One wheel design has to serve all four corners of a classroom robot car, which makes 20,000 a year.

It is pushed by hand onto a 5 mm wooden dowel whose size varies a little, and must stay there while passing 9.6 mN m. The axle runs 20 mm above the floor. Next to the wheel the dowel turns in a paper tube, 6.5 mm outside; the hub should stand 1 mm off the tube's end and be able to rub on it. The chassis plate's edge is at least 4 mm inboard of the tube's end beside the wheel. The dowel goes on at least 12 mm past the tube.

Load is up to 1.7 N a wheel, plus drops from a table. The front pair also has to slide sideways over the floor whenever the car turns.

The axle height fixes the diameter at 40 mm. I mould the wheel in HDPE, which survives drops and slides easily; that helps the front pair, at some cost in grip behind.

A solid disc 9 mm wide would sink and cool slowly, so the wheel is a dished shell with walls of about 1.5 mm. It is hollow toward the car, and the outer face is recessed 5 mm round the hub. The walls draft 1 degree along the axle, so a plain two-plate mould makes it, gated at the open rim.

The hub is 5.5 mm long. Its bore is relieved to 5.3 mm, and six ribs, 0.6 mm wide, stand in to 4.8 mm. The ribs crush to suit each dowel, where a plain tight bore could split the hub. A lead-in at each end lets the dowel start. The hub's inner face is set 1.5 mm inside the rim, so the rim overlaps the tube's end by 0.5 mm without touching it.

The model, in FreeCAD:

```python
"""Wheel. A dished shell, hollow toward the car.

z runs outward along the axle from the open rim, which stands 0.5 mm inboard of the tube's end.
"""

from math import radians, sin, tan
import FreeCAD as App
import Part
from FreeCAD import Vector

WHEEL_D = 40
PRESS, BORE_RELIEF = 0.2, 0.3  # a hub's crush ribs stand this much under its shaft's size, and its bore this much over
DOWEL_RIBS = (6, 0.6)
DRAFT = 1
FINE_DRAFT = 0.5
DOWEL_D = 5
WHEEL_W, WHEEL_WALL, WHEEL_CROWN, WHEEL_EDGE = 9, 1.5, 0.4, 1.5
DISH_R, DISH_DEPTH = 10.8, 5
HUB_R, HUB_IN, HUB_OUT, LEAD_IN = 4.2, 1.5, 7, 0.4


def outline(points):
    """A closed outline in the XZ plane through (x, z) or (x, z, corner radius)."""
    corners = [Vector(p[0], 0, p[1]) for p in points]
    runs = []
    for i, (point, corner) in enumerate(zip(points, corners)):
        if len(point) == 2:
            runs.append([corner])
            continue
        radius = point[2]
        a = (corners[i - 1] - corner).normalize()
        b = (corners[(i + 1) % len(corners)] - corner).normalize()
        half = a.getAngle(b) / 2
        setback = radius / tan(half)
        middle = corner + (a + b).normalize() * (radius / sin(half) - radius)
        runs.append([corner + a * setback, middle, corner + b * setback])
    edges = []
    for run, following in zip(runs, runs[1:] + runs[:1]):
        if len(run) == 3:
            edges.append(Part.Arc(*run).toShape())
        edges.append(Part.LineSegment(run[-1], following[0]).toShape())
    return Part.Face(Part.Wire(edges))


def lean(height, angle=DRAFT):
    return height * tan(radians(angle))


def bore_wall(shaft, z0, z1, lead_in=LEAD_IN):
    """The corners of a press-fit bore from z0 to z1, with a lead-in at each end."""
    r, way = (shaft - PRESS) / 2, lead_in if z1 > z0 else -lead_in
    return [(r + lead_in, z0), (r, z0 + way), (r, z1 - way), (r + lead_in, z1)]


def between_ribs(z0, z1, shaft, count, width):
    """What is cored out of a press-fit bore to leave crush ribs, which take up the shaft's tolerance and spare the hub."""
    r = (shaft + BORE_RELIEF) / 2
    core = Part.makeCone(r, r - lean(z1 - z0, FINE_DRAFT), z1 - z0, Vector(0, 0, z0))
    rib = Part.makeBox(shaft / 4, width, z1 - z0, Vector(shaft * 3 / 8, -width / 2, z0))
    return core.cut([rib.rotated(Vector(0, 0, 0), Vector(0, 0, 1), i * 360 / count) for i in range(count)])


r, floor = WHEEL_D / 2, WHEEL_W - DISH_DEPTH
back, shoulder = floor - WHEEL_WALL, WHEEL_W - WHEEL_CROWN
profile = outline([
    (r, 0), (r - lean(shoulder), shoulder, WHEEL_EDGE), (DISH_R, WHEEL_W, 0.8),
    (DISH_R - lean(DISH_DEPTH), floor, 0.5), (HUB_R, floor, 0.5), (HUB_R - lean(HUB_OUT - floor), HUB_OUT, 0.4),
    *bore_wall(DOWEL_D, HUB_OUT, HUB_IN),
    (HUB_R - lean(back - HUB_IN), HUB_IN), (HUB_R, back, 0.4),
    (DISH_R + WHEEL_WALL - lean(DISH_DEPTH), back, 1.5), (DISH_R + WHEEL_WALL, WHEEL_W - WHEEL_WALL, 0.5),
    (r - WHEEL_WALL - lean(shoulder), shoulder - WHEEL_WALL, 0.5), (r - WHEEL_WALL, 0)])
wheel = profile.revolve(Vector(0, 0, 0), Vector(0, 0, 1), 360)
wheel.rotate(Vector(0, 0, 0), Vector(0, 0, 1), 180 / DOWEL_RIBS[0])  # the seam falls between two ribs
wheel = wheel.cut(between_ribs(HUB_IN, HUB_OUT, DOWEL_D, *DOWEL_RIBS))

result = wheel
Part.show(result)
```
